This is the front of a heavy-lift drone's hull. It ties together two folding arms, two beams, the front legs and the electronics. Coordinates in mm: x across, y aft, z up from the ground.

- Arm hinge blocks: faces 104 × 74, 42 inboard of (±208, −298, 548) on axes swept 22° forward and rising 4°, rolled 12°. Each has four M6 at 72 × 42, which thread into two 20 × 10 aluminium bars inside the wall, two 4 mm dowels, a 32 mm cable way and, 27 forward of that and 8 higher on the right or 8 lower on the left, an M8 latch sensor.
- Beams 55 × 50 from behind at x ±160.5, z 567; M6 bolts at x ±178.5, y −136 and −80.
- Legs: four M6 each round (±184, −290, 488).
- Radar: 110 diameter at y −335, z 598, three M4, and a 22 mm cable hole at y −314.
- Boards: two 96 × 72 inside, one 152 × 74 on the front wall.
- A nose shell in front and a closing plate below, 1 mm aluminium 5052 on twelve M4.
- Stowage clips for the folded arms: two 4.8 mm rivets in each side wall, at y −92, z 553 and y −87, z 577.
- Camera bracket under the front flange: two M4 at x ±28, y −377.
- Arm cables: a clip on an M4 at (±149, −190, 565).

Each arm brings 200 N m in hover, 320 at worst. Outdoor use; 20,000 a year.

Many faces at odd angles, at this volume, call for a die casting. I make it an upturned tub in A380, open below for the boards, with a slide at each end for the beam and cable windows.

The walls lean 4° as draft. That is also the arms' rise, so the hinge blocks sit square on the cast wall without a machined pad. These two walls are 4.6 mm thick and the others 3.2, under a 2.5 mm deck.

The two arms' moments oppose each other, so they should meet inside the part. Two ribs about 18 mm deep run across under the deck, close to the hinge blocks. They can't do it alone: with the deck their section modulus is about 0.66 cm³, so the 297 N m that runs across at worst would put some 450 MPa on them, and A380 yields at about 160. The closing plate is the lower tie. About 110 mm below the deck, it takes 2.7 kN through the four M4 beside each hinge block, so the drone must never fly without it. A flange 10 mm wide and 5 thick stiffens the open edge and takes the closing plate's M4 screws. It grows into 8 mm ears over the legs.

The boards screw to cast posts. The screw holes are drilled in one jig, and paint keeps the weather off.

The model, in CadQuery:

```python
"""Front frame."""

import math
import cadquery as cq

PITCH = {3: 0.5, 4: 0.7}  # ISO 261, coarse
CLEAR = {4: 4.5, 6: 6.6, 8: 9}  # ISO 273, medium
RIVET_HOLE = 4.9
DRAFT = 1.5
WALL = 2
ROOT, SWEEP, RISE, FOLD, LEAN = (208, -298, 548), -22, 4, 107, -12  # the front arm
PIN_Y = 36
PAD_X = -42
KNUCKLE_W = 104
KNUCKLE_COLUMNS, KNUCKLE_ROW = (-37, 35), 21
KNUCKLE_BOLTS = [(y, z) for y in KNUCKLE_COLUMNS for z in (-KNUCKLE_ROW, KNUCKLE_ROW)]
DOWEL_SEAT = 3.98
CABLE_Y, CABLE_D = 6, 32
SENSOR = (-21, 8)
HUB_BOARD = [(x, y) for x in (-71, 71) for y in (-32, 32)]
MODULE_BOARD = [(x, y) for x in (-43, 43) for y in (-31, 15)]
RADAR_PLUG = (0, -21)
FRAME_WALL, KNUCKLE_WALL, FRAME_DECK, FLANGE_T, FLANGE_W, EAR_T, EAR_R = 3.2, 4.6, 2.5, 5, 10, 8, 44
FRONT_Z = (488, 598)
FRONT_Y, FRONT_HALF = (-372, -62), 203
BEAM_X = 160.5
BEAM_Z = 567
BEAM_W = 55
BEAM_H = 50
BEAM_R = 4
BEAM_TOP, BEAM_BOLT_X, BEAM_BOLT_Y = BEAM_Z + BEAM_H / 2, 178.5, (-136, -80)
DECK_PORT = 22
FRONT_WINDOW = (103, 530, 36, 48)  # x, z, width, height
TAPE_POST = (122, -190)  # the thin cables are taped to it
FRONT_POST = (149, -190, 565)  # end of the post for the arm harness's clip
DECK_SCREW = (68, -165)
DECK_LIP = (52, 122, 14)
CLIP_Y = -105
CLIP_RIVETS = (56, 80)
SPLAY = 7.8
RAKE = 11
LEG_TOP = (184, -290)
SEAT_BOLTS = [(x, side * y) for x, y in ((4, 26), (27, 24)) for side in (-1, 1)]
NOSE_TOP = [(-290, 624), (-95, 628)]  # y, z
SHELL_SCREW = (116, 576)
SHELL_POST_Y = -392
EAR_SCREW = (152, -135)
HUB_AT, MODULE_X, MODULE_Y, MODULE_Z = (0, -381, 553), 58, -125, 587
RADAR_Y = -335
RADAR_SCREWS = [(-22, -14), (22, -14), (0, 42)]
BRACKET_SCREW_X = 28
SIDES = (1, -1)


def tan(degrees):
    return math.tan(math.radians(degrees))


def level(z):
    return cq.Workplane("XY", origin=(0, 0, z))


def underside(z):
    """A workplane at height z that looks down; its y is turned round."""
    return cq.Workplane(cq.Plane((0, 0, z), (1, 0, 0), (0, 0, -1)))


def across(y, z=0):
    """A workplane (x, z) at y that looks toward the nose."""
    return cq.Workplane("XZ", origin=(0, y, z))


def paired(spot):
    return [(side * spot[0], spot[1]) for side in SIDES]


def turned_over(spots):
    return [(x, -y) for x, y in spots]


def both_sides(half):
    return half + [(-x, y) for x, y in reversed(half)]


def inset(points, by):
    """The anticlockwise polygon with each side moved inward; by is a function that gives the distance for a side."""
    corners, out = [cq.Vector(x, y, 0) for x, y in points], []
    for before, here, after in zip(corners[-1:] + corners, corners, corners[1:] + corners[:1]):
        (a, p), (b, q) = ((cq.Vector(0, 0, 1).cross(side.normalized()), by(side)) for side in (here - before, after - here))
        cos = a.dot(b)
        corner = here + (a * (p - q * cos) + b * (q - p * cos)) * (1 / (1 - cos**2))
        out.append((corner.x, corner.y))
    return out


def tub(points, r, height, draft):
    """A block with rounded corners that stands on the frame's lower plane and narrows upward."""
    plan = cq.Sketch().face(cq.Wire.makePolygon([(x, y, 0) for x, y in points], close=True)).vertices().fillet(r)
    return level(FRONT_Z[0]).placeSketch(plan).extrude(height, taper=draft)


def windows(face, x, w, h, r, depth, draft):
    """A pair of rounded rectangular blocks at -x and x."""
    window = cq.Sketch().rect(w, h).vertices().fillet(r)
    return face.placeSketch(*[window.moved(cq.Location((side * x, 0, 0))) for side in SIDES]).extrude(depth, taper=draft)


def posts(face, spots, d, height, draft):
    """Round bosses, or the holes of core pins, of diameter d at the workplane."""
    cone = cq.Solid.makeCone(d / 2, d / 2 - height * tan(draft), height)
    return face.pushPoints(spots).eachpoint(lambda at: cone.moved(at), True)


def hanging(spots, d, top, bottom, draft=DRAFT):
    """Bosses that narrow downward."""
    return posts(underside(top), turned_over(spots), d, top - bottom, draft)


def drill(body, face, spots, d, depth):
    return body.copyWorkplane(face).pushPoints(spots).hole(d, depth)


def tap(body, face, spots, d, depth):
    """Tapped holes; threads are plain, at the major diameter."""
    body = drill(body, face, spots, d, depth)
    return drill(body, face, spots, round(d - PITCH[d], 1), depth + 2 * PITCH[d])


def arm_frame(side=1):
    x, y, z = ROOT
    return cq.Location((side * x, y, z), (0, 0, 1), 90 + side * (SWEEP - 90)) * cq.Location((0, 0, 0), (0, 1, 0), -RISE)


def hinge_frame(side=1):
    return arm_frame(side) * cq.Location((0, 0, 0), (1, 0, 0), 90 + side * (LEAN - 90))


def pad_line(x=None, y=None):
    """A point of the frame's wall behind the right knuckle, at the frame's lower plane."""
    arm = cq.Plane(arm_frame())
    at, n = arm.toWorldCoords((PAD_X, 0, 0)), arm.xDir
    rest = at.dot(n) - FRONT_Z[0] * n.z
    return (x, (rest - x * n.x) / n.y) if y is None else ((rest - y * n.y) / n.x, y)


FRONT_PLAN = both_sides([pad_line(y=FRONT_Y[0]), pad_line(x=FRONT_HALF), (FRONT_HALF, FRONT_Y[1])])


def under_knuckle(*stations):
    """Spots in the middle of the flange under the right knuckle."""
    dx, dy = FLANGE_W / 2 * math.cos(math.radians(SWEEP)), FLANGE_W / 2 * math.sin(math.radians(SWEEP))
    return [(x + dx, y + dy) for x, y in (pad_line(y=station) for station in stations)]


FRONT_BELLY_SCREWS = both_sides([(100, FRONT_Y[0] - FLANGE_W / 2), *under_knuckle(-356, -340, -238, -222), (100, FRONT_Y[1] + FLANGE_W / 2)])


def knuckle_face(side, lift=0):
    """On the wall behind a knuckle, with the hinge's y and z."""
    hinge = cq.Plane(hinge_frame(side))
    return cq.Workplane(cq.Plane(hinge.toWorldCoords((PAD_X + lift, 0, 0)), hinge.yDir, hinge.xDir))


def seat_face(side):
    """On top of a leg's ear, with x the way that the leg leans."""
    return cq.Workplane(cq.Plane((side * LEG_TOP[0], LEG_TOP[1], FRONT_Z[0] + EAR_T),
                                 (side * math.sin(math.radians(SPLAY)), -tan(RAKE), 0), (0, 0, 1)))


def clip_face(side):
    """The foot of a stowage clip on the frame's side wall, with x toward its rivets."""
    folded = cq.Plane(hinge_frame(side) * cq.Location((0, PIN_Y, 0), (0, 0, 1), FOLD) * cq.Location((0, -PIN_Y, 0)))
    along = folded.xDir
    centre = folded.origin + along * ((CLIP_Y - folded.origin.y) / along.y)
    out = cq.Vector(side, 0, tan(RISE)).normalized()
    reach = (centre - cq.Vector(side * FRONT_HALF, 0, FRONT_Z[0])).dot(out)
    tube = (along - out * along.dot(out)) * -side
    return cq.Workplane(cq.Plane(centre - out * reach, tube.cross(out), out))


def ear_face(side):
    """Under the nose shell, at the screw of its ear."""
    (y0, z0), (y1, z1) = NOSE_TOP
    slope = (z1 - z0) / (y1 - y0)
    top = cq.Plane((side * EAR_SCREW[0], EAR_SCREW[1], z0 + slope * (EAR_SCREW[1] - y0)), (1, 0, 0), (0, -slope, 1))
    return cq.Workplane(top).workplane(offset=-WALL)


def frame_wall(side):
    """The slanted walls carry the knuckles, and are thicker."""
    return KNUCKLE_WALL if min(abs(side.x), abs(side.y)) > KNUCKLE_W / 2 else FRAME_WALL


MODULE_POSTS = [(side * MODULE_X + x, MODULE_Y - y) for side in SIDES for x, y in MODULE_BOARD]
height, ceiling = FRONT_Z[1] - FRONT_Z[0], FRONT_Z[1] - FRAME_DECK

# The outside: an upturned tub with a flange and two ears for the legs
frame = tub(FRONT_PLAN, 14, height, RISE).faces(">Z").edges().fillet(3)
frame = frame.union(tub(inset(FRONT_PLAN, lambda side: -FLANGE_W), 12, FLANGE_T, 2))
frame = frame.union(posts(level(FRONT_Z[0]), paired(LEG_TOP), 2 * EAR_R, EAR_T, 3))
frame = frame.union(posts(level(FRONT_Z[1]), paired(EAR_SCREW), 8.4, 30, 1))
under = cq.Plane(hinge_frame()).toWorldCoords((0, PIN_Y, -50))
inner, outer, high = DECK_LIP
for side in SIDES:
    frame = frame.cut(ear_face(side).circle(6).extrude(6))
    frame = frame.cut(posts(level(FRONT_Z[0]), [(side * under.x, under.y)], 15.6, EAR_T, -3))  # the way for the main bolt's screw and its driver
    lip = (
        cq.Workplane("XY", origin=(side * (inner + outer) / 2, FRONT_Y[1] - 15, FRONT_Z[1]))
        .rect(outer - inner, 3.4)
        .workplane(offset=high)
        .rect(outer - inner - 2 * high, 3.4 - 2 * high * tan(2))
        .loft(ruled=True)
    )
    frame = frame.union(lip)
frame = frame.union(posts(across(HUB_AT[1] + 18, HUB_AT[2]), HUB_BOARD, 7.8, 18, DRAFT))
frame = frame.union(posts(across(SHELL_POST_Y + 29), paired(SHELL_SCREW), 8.4, 29, 1))

# The room inside, and the ways of the side beams and the cables, widening outward
frame = frame.cut(tub(inset(FRONT_PLAN, frame_wall), 12, height - FRAME_DECK, RISE).faces(">Z").edges().fillet(1))
frame = frame.cut(windows(across(FRONT_Y[1] + 2, BEAM_Z), BEAM_X, BEAM_W + 2, BEAM_H + 2, BEAM_R, 15, 2))
x, z, w, h = FRONT_WINDOW
nose_wall = cq.Workplane(cq.Plane((0, FRONT_Y[0] - 2, z), (1, 0, 0), (0, 1, 0)))
frame = frame.cut(windows(nose_wall, x, w, h, 8, 13, 2))

# with the deck the ribs take the push of the arms' moment; the closing plate takes the pull
ribs = underside(ceiling + 0.5).pushPoints([(0, 275), (0, 215)]).rect(420, 3.4).extrude(18, taper=DRAFT)
ribs = ribs.union(underside(ceiling + 0.5).pushPoints([(-60, 277.5), (60, 277.5)]).rect(3, 205).extrude(10, taper=DRAFT))
# the beams' pads run into the walls
pad_x, pad_y = (BEAM_BOLT_X - 12, 210), (BEAM_BOLT_Y[0] - 14, FRONT_Y[1] - 12)
pad_face = cq.Workplane(cq.Plane((0, sum(pad_y) / 2, ceiling + 0.5), (1, 0, 0), (0, 0, -1)))
ribs = ribs.union(windows(pad_face, sum(pad_x) / 2, pad_x[1] - pad_x[0], pad_y[1] - pad_y[0], 4, ceiling + 0.5 - BEAM_TOP, 3))
ribs = ribs.intersect(tub(inset(FRONT_PLAN, lambda side: 2), 12, height, RISE))
frame = frame.union(ribs)

frame = frame.union(hanging(MODULE_POSTS, 7.4, ceiling, MODULE_Z))
frame = frame.union(hanging(paired(DECK_SCREW), 8.4, ceiling, FRONT_Z[1] - 7))
frame = frame.union(hanging(paired(TAPE_POST), 8.4, ceiling, 540, 1))
frame = frame.union(hanging(paired(FRONT_POST), 8.6, ceiling, FRONT_POST[2], 0.7))

# Drilled, reamed and tapped holes
frame = drill(frame, level(FRONT_Z[0] + FLANGE_T), FRONT_BELLY_SCREWS + paired((BRACKET_SCREW_X, FRONT_Y[0] - 5)), 4, FLANGE_T)
frame = tap(frame, underside(FRONT_POST[2]), turned_over(paired(FRONT_POST)), 4, 8)
frame = tap(frame, underside(MODULE_Z), turned_over(MODULE_POSTS), 3, 7)
frame = tap(frame, across(HUB_AT[1], HUB_AT[2]), HUB_BOARD, 3, 8)
frame = tap(frame, across(SHELL_POST_Y), paired(SHELL_SCREW), 4, 10)
for side in SIDES:
    frame = drill(frame, knuckle_face(side, 0.5), KNUCKLE_BOLTS, CLEAR[6], KNUCKLE_WALL + 1)
    frame = drill(frame, knuckle_face(side, 0.5), [(CABLE_Y, 0)], CABLE_D, KNUCKLE_WALL + 1)
    frame = drill(frame, knuckle_face(side, 0.5), [SENSOR], CLEAR[8], KNUCKLE_WALL + 1)
    frame = (
        frame.copyWorkplane(knuckle_face(side))
        .pushPoints([(y, 0) for y in KNUCKLE_COLUMNS])
        .cskHole(DOWEL_SEAT, DOWEL_SEAT + 0.6, 90, KNUCKLE_WALL + 0.5)
    )
    frame = drill(frame, seat_face(side), SEAT_BOLTS, 6, EAR_T)
    frame = tap(frame, ear_face(side), [(0, 0)], 4, 10)
    frame = drill(frame, clip_face(side).workplane(offset=0.2), [(y, 0) for y in CLIP_RIVETS], RIVET_HOLE, 4)
deck = level(FRONT_Z[1])
frame = drill(frame, deck, [(side * BEAM_BOLT_X, y) for side in SIDES for y in BEAM_BOLT_Y], CLEAR[6], 7)
frame = drill(frame, deck, paired(DECK_SCREW), 4, 7)
frame = drill(frame, deck, [(x, RADAR_Y + y) for x, y in RADAR_SCREWS], CLEAR[4], 3)
frame = drill(frame, deck, [(RADAR_PLUG[0], RADAR_Y - RADAR_PLUG[1])], DECK_PORT, 3)

result = frame
```
